Two stiffeners in the floor pan of an oven's cabinet lead the weight above into four levelling feet. One design serves both sides.

- It lies front to back in a pan 1000.6 mm long inside, whose end walls rise from bends of 1.2 mm inside radius.
- The pan's lips leave a gap 53 mm wide to lower it through.
- Its top is level with the pan's rim, 37.8 mm above the floor, because the cabinet's corner posts stand on both.
- Two foot bosses, 22 mm in diameter, stand on the floor 110 and 975 mm from the pan's rear edge. Each ends in an 18 mm spigot that locates the stiffener.
- Two rails for a 30 kg pump butt against its inner side.
- A quarter of the loaded oven's 355 kg, 870 N, comes down at the rear post, up to 110 mm behind the foot.
- Yearly need: 300.

The rear post overhangs its foot, so bending there sets the section. I fold a channel 50 mm wide and 37.8 mm high from 1.9 mm steel DC01, legs down. Welded to the pan, it closes into a box.

Taken alone, the channel sees 870 N x 110 mm = 96 N·m on about 1250 mm³ at the spigot's hole, or 77 MPa. DC01 yields at 140 MPa or more, and the pan's floor and the cabinet's side help.

The width leaves 3 mm in the 53 mm gap. The length of 1000.1 mm leaves 0.5 mm in the pan, and the legs' lower corners are cut back 2 mm to clear its bends. Two 18.3 mm holes drop over the spigots and so place the channel for welding. Powder coat follows on the finished cabinet.

The part in FreeCAD (millimetres):

```python
"""Base channel. The origin is the middle of its top, and the pan's rear edge lies toward -y."""

import FreeCAD as App
import Part
from FreeCAD import Vector

GA18 = 1.21
GA14 = 1.9
SEAM = 0.5
SNIPE = 2  # cut from a corner that lies in another piece's bend

CAB_D = 1003
BASE_Z = 30
POST_Z0 = 69
FOOT_YS = (110, 975)
FOOT_SPIGOT = 18
BASE_CHANNEL_W, BASE_CHANNEL_H = 50, POST_Z0 - BASE_Z - GA18  # level with the rim, so that the posts stand on it


def block(w, length, bottom, top, r):
    """A block along y, its two long top edges rounded."""
    box = Part.makeBox(w, length, top - bottom, Vector(-w / 2, -length / 2, bottom))
    edges = [e for e in box.Edges if e.CenterOfMass.z > top - 0.01 and abs(e.CenterOfMass.x) > w / 2 - 0.01]
    return box.makeFillet(r, edges)


def channel(w, length, depth, t):
    """A channel along y, its back on z = 0 and its legs down."""
    outside = block(w, length, -depth, 0, 2 * t)
    inside = block(w - 2 * t, length, -depth, -t, t)
    return outside.cut(inside)


def strut(w, room, depth, t):
    """A channel whose legs are welded between two walls, clear of their bends."""
    section = channel(w, room - SEAM, depth, t)
    corners = [e for e in section.Edges if e.CenterOfMass.z < -depth + 0.01 and e.Length < 2 * t]
    return section.makeChamfer(SNIPE, corners)


def holes(d, points, depth=8):
    """Drills along z, to subtract: depth is shared out to both sides of each point."""
    return [Part.makeCylinder(d / 2, depth, Vector(x, y, -depth / 2)) for x, y in points]


stiffener = strut(BASE_CHANNEL_W, CAB_D - 2 * GA18, BASE_CHANNEL_H, GA14)
stiffener = stiffener.cut(holes(FOOT_SPIGOT + 0.3, [(0, y - CAB_D / 2) for y in FOOT_YS]))

result = stiffener
Part.show(result)
```
